We need a clamp piece that works in pairs to fix a flat plate to the landing rail of a drone. The rail is a 25 mm round tube. The plate stands upright beside it, its face 17 mm from the tube's axis, with M3 threads 16.5 mm above and below that axis. Screws 40 mm long pass across both pieces of a pair and use the plate's full 6 mm of thread. On some pairs a radar bracket rests on top, 21 mm above the axis, so the pair has to reach exactly that high. The grip must resist the sway of a canister rack and survive knocks on the ground, in rain and grit. With eight pairs on each aircraft and 100 aircraft a year, that makes 1,600 pieces.

At 1,600 a year I want one shape for both sides of the tube. The profile is flat, so it is laser-cut from 8 mm 6061 plate and needs only two cross holes drilled afterwards.

Each half is 42 mm high, which puts its top 21 mm above the axis for the bracket. It runs from 0.5 mm off the split line to 17 mm, so a pair has a 1 mm gap to close on the tube. Two halves and the plate come to 34 + 6 = 40 mm, the length of the screw.

The half-bore is 25 mm, with 4.5 mm of metal behind it. The 3.4 mm cross holes lie 16.5 mm from the axis. They leave 2.3 mm to the bore and to each face of the plate, which sets the 8 mm thickness.

The model, in CadQuery:

```python
"""Rail clamp. Half of a clamp, flat in x and y, about the rail's axis."""

import cadquery as cq

LEG_D = 25
SPLIT = 0.5  # half of the gap in a split clamp
RAIL_CLAMP_H = 42
RAIL_CLAMP_D = 17
RAIL_CLAMP_T = 8
RAIL_SCREW_Z = 16.5
CLEAR = {3: 3.4, 4: 4.5, 5: 5.5, 6: 6.6, 8: 8.5}
SIDES = (1, -1)


clamp = (
    cq.Workplane("XY", origin=(SPLIT, 0, 0))
    .box(RAIL_CLAMP_D - SPLIT, RAIL_CLAMP_H, RAIL_CLAMP_T, centered=(False, True, True))
    .edges("|Z and >X")
    .fillet(1)
)
leg = cq.Workplane("XY").circle(LEG_D / 2).extrude(RAIL_CLAMP_T, both=True)
screws = (
    cq.Workplane("YZ")
    .pushPoints([(s * RAIL_SCREW_Z, 0) for s in SIDES])
    .circle(CLEAR[3] / 2)
    .extrude(2 * RAIL_CLAMP_D)
)

result = clamp.cut(leg).cut(screws)
```
